A petrol drone needs a tank for 3 kg of fuel under its centre, filled from outside the body, whose side is 150 mm from the centreline. Below the frame's flat underside there are 180 mm of height; two 16 mm rails run fore and aft 88 mm either side of the centre, 21 mm down, and two 26 mm wide slings cross under the tank, 100 mm ahead of and behind the middle, with 157 mm between their sides. It takes a bought M36 filler neck, 27 mm tall, for a 30 mm hole and push-in fittings for one 16 mm and two 12 mm holes, must not slide in its slings, and sees landings of 9 g; 150 are needed a year.

Three kilograms of petrol is about 4.1 litres. A body of 146 x 280 x 118 mm fits between the slings with room for sponge and, with its sump and filler arm, holds about 4.4 litres.

Rotomoulding suits a closed hollow shape at 150 a year: the mould is cheap, and HDPE stands petrol. It asks for even walls, here 3 mm, large radii and 1.5° of draft both ways from one parting plane. That plane runs through the middle of the filler arm. Where the sump meets the tank's floor, a sharp corner would be a notch that hard landings can crack. That corner has a radius of 4 mm outside and 7 mm inside, which keeps the wall even and ends 0.9 mm short of the slings.

The arm leaves one side low enough to pass under the rail and ends beyond the body, where the neck is welded on upright. The neck's lip is about level with the roof, so the tank fills nearly to the top.

The sump is 16 mm deep and, after draft, about 164 mm long. It collects the last fuel for the pick-up and sits between the slings with about 5 mm of play at each end, which stops the tank from sliding. The fittings go into drilled holes in the flat roof.

CAD program (build123d, mm):

```python
"""Tank. The origin is the middle of its body without sump and filler arm, 72 mm below the frame's underside; z points up and the drone's nose to -y."""

import functools
import math
from build123d import *

TANK = (146, 280, 118)
TANK_R = 16
TANK_WALL = 3
TANK_PARTING = 10
TANK_DRAFT = 1.5
SUMP = (70, 16)
SUMP_PLAY = 3
SUMP_R = 4                                     # outside, where the sump meets the floor; a sharp corner would crack
VENT_AT = (-45, -105)
SENDER_AT = (0, -105)
VENT_HOLE = 12
UNION_HOLE = 16
SNOUT, SNOUT_R, NECK_AT = (54, 36), 5, (176, -55)   # the filler stands out toward +x, the drone's left, clear of the drone's body
NECK_HOLE = 30
HANGER_Y = 100
BAND_W = 26
Z = Vector(0, 0, 1)
LOW = (Align.CENTER, Align.CENTER, Align.MIN)
sin, cos, tan = (lambda a, f=f: f(math.radians(a)) for f in (math.sin, math.cos, math.tan))


def rod(at, along, d, length, mode=Mode.ADD):
    with Locations(Plane(origin=Vector(at), z_dir=Vector(along))):
        Cylinder(d / 2, length, align=LOW, mode=mode)


def hole(at, along, d, depth):
    rod(at, along, d, depth, Mode.SUBTRACT)


def outline(points, r=0):
    """A face through corners (x, y) or (x, y, radius); r is the radius of the others."""
    corners, edges, ends = [Vector(*p[:2]) for p in points], [], []
    for k, p in enumerate(points):
        radius, at = p[2] if len(p) > 2 else r, corners[k]
        a, b = (corners[k - 1] - at).normalized(), (corners[(k + 1) % len(points)] - at).normalized()
        half = math.acos(max(-1, min(1, a.dot(b)))) / 2
        ends.append((at + a * radius / math.tan(half), at + b * radius / math.tan(half)))
        if radius:
            edges.append(Edge.make_three_point_arc(ends[k][0], at + (a + b).normalized() * (radius / math.sin(half) - radius), ends[k][1]))
    edges += [Edge.make_line(p[1], q[0]) for p, q in zip(ends, ends[1:] + ends[:1]) if (p[1] - q[0]).length > 1e-6]
    face = Face(Wire(edges))
    return face if face.normal_at().Z > 0 else -face


def oblong(xs, ys, r=0):
    return outline([(xs[0], ys[0]), (xs[1], ys[0]), (xs[1], ys[1]), (xs[0], ys[1])], r)


def both(size):
    return (-size / 2, size / 2)


SNOUT_TOP = TANK_PARTING + SNOUT[1] / 2


def moulded(xs, ys, zs, corner, edge, wall):
    """A rounded box, with draft both ways from the tank's parting, made smaller by wall."""
    def level(z):
        i = wall + abs(z - TANK_PARTING) * tan(TANK_DRAFT)
        return (Pos(0, 0, z) * oblong((xs[0] + i, xs[1] - i), (ys[0] + i, ys[1] - i), corner - wall)).outer_wire()
    low, high = zs[0] + wall, zs[1] - wall
    box = Solid.make_loft([level(z) for z in (low, *[TANK_PARTING] * (low < TANK_PARTING < high), high)], ruled=True)
    ends = box.faces().sort_by(Axis.Z)
    return box.fillet(edge - wall, [*ends[0].edges(), *ends[-1].edges()])


@functools.cache
def tank_body(wall):
    """The sump lies between the bands and keeps the tank from sliding; the snout passes under the rail to the upright filler."""
    (w, length, high), (x, y), (wide, deep) = TANK, NECK_AT, SNOUT
    body = moulded(both(w), both(length), both(high), TANK_R + 6, TANK_R, wall)
    sump = moulded(both(SUMP[0]), both(2 * (HANGER_Y - BAND_W / 2 - SUMP_PLAY)), (-high / 2 - SUMP[1], 0), 12, 7, wall)
    snout = moulded((0, x + wide / 2), (y - wide / 2, y + wide / 2), (SNOUT_TOP - deep, SNOUT_TOP), wide / 2 - 2, 7, wall)
    joined = body.fuse(snout)
    blended = joined.fillet(SNOUT_R + wall, new_edges(body, snout, combined=joined))
    whole = blended.fuse(sump)
    return whole.fillet(SUMP_R + wall, new_edges(blended, sump, combined=whole))


def tank_holes():
    roof = [(0, 0, UNION_HOLE), (*VENT_AT, VENT_HOLE), (*SENDER_AT, VENT_HOLE)]
    return [((*NECK_AT, SNOUT_TOP), NECK_HOLE), *[((x, y, TANK[2] / 2), d) for x, y, d in roof]]


with BuildPart() as tank:
    add(tank_body(0))
    add(tank_body(TANK_WALL), mode=Mode.SUBTRACT)
    for mouth, d in tank_holes():
        hole(mouth, -Z, d, TANK_WALL + 1)

result = tank.part
```
